- Behind the thin cover of a wall lamp, this piece takes the arm's load to the wall fixing.
- Datum: the arm's axis, with up as the lamp hangs.
- The arm ends in a 20 mm threaded spigot with a flat 9 mm below its axis. A nut with a 33 mm washer clamps it from behind.
- Two M4 studs pass through, 44.5 mm left and right.
- Two steel feet with 7.1 mm shanks are to be fixed in it, 53 mm above and below the axis.
- An M4 earth stud is to be fixed 30 mm above the axis.
- Loads: 11.5 N m of overhang, which puts 217 N on the lower foot, and 5.1 N m of torque about the arm.
- Room: a cover 130 mm across inside, with a flat of 124 mm.
- Hidden and dry. 600 a year.

Nobody sees it, so it is galvanised steel, laser-cut from 4 mm sheet. A diameter of 122 mm stays inside the cover's flat and leaves 4.4 mm of metal outside each foot's hole.

The lower foot bends the disc about the washer's edge: 217 N x 36.5 mm = 7.9 N m. The disc is 117 mm wide there, so the stress is 7.9 N m / 313 mm³ = 25 MPa. Across the three holes on the centre line, the full 11.5 N m gives 47 MPa.

The centre hole is a D, 20.3 mm across with its flat 9.15 mm from the axis. It meets the spigot's flat and stops the arm from turning in the disc. Across the 89 mm between the studs, the torque becomes 57 N on each, in 4.5 mm holes.

Feet and earth stud are self-clinching. They need accurate round holes, drilled after cutting, and a squeeze in a bench press, but no welding on the zinc.

The part in CadQuery (millimetres):

```python
"""Backing disc."""

import math

import cadquery as cq

M4 = 4
M4_CLEAR = 4.5
STUD_SPACING = 89
DISC_D, DISC_T = 122, 4
FOOT_D = 7.1
FOOT_SPACING = 106
EARTH_AT = 30
SPIGOT_D = 20
SPIGOT_FLAT = 9
SPIGOT_PLAY = 0.3

spigot_r = (SPIGOT_D + SPIGOT_PLAY) / 2
flat_y = -(SPIGOT_FLAT + SPIGOT_PLAY / 2)
flat_x = math.sqrt(spigot_r**2 - flat_y**2)

result = (
    cq.Workplane("XY")
    .circle(DISC_D / 2)
    .extrude(DISC_T)
    .faces(">Z")
    .workplane(origin=(0, 0, 0))
    .moveTo(-flat_x, flat_y)
    .threePointArc((0, spigot_r), (flat_x, flat_y))
    .close()
    .cutThruAll()
    .faces(">Z")
    .workplane(origin=(0, 0, 0))
    .rarray(STUD_SPACING, 1, 2, 1)
    .hole(M4_CLEAR)
    .faces(">Z")
    .workplane(origin=(0, 0, 0))
    .rarray(1, FOOT_SPACING, 1, 2)
    .hole(FOOT_D)
    .faces(">Z")
    .workplane(origin=(0, 0, 0))
    .pushPoints([(0, EARTH_AT)])
    .hole(M4)
)
```
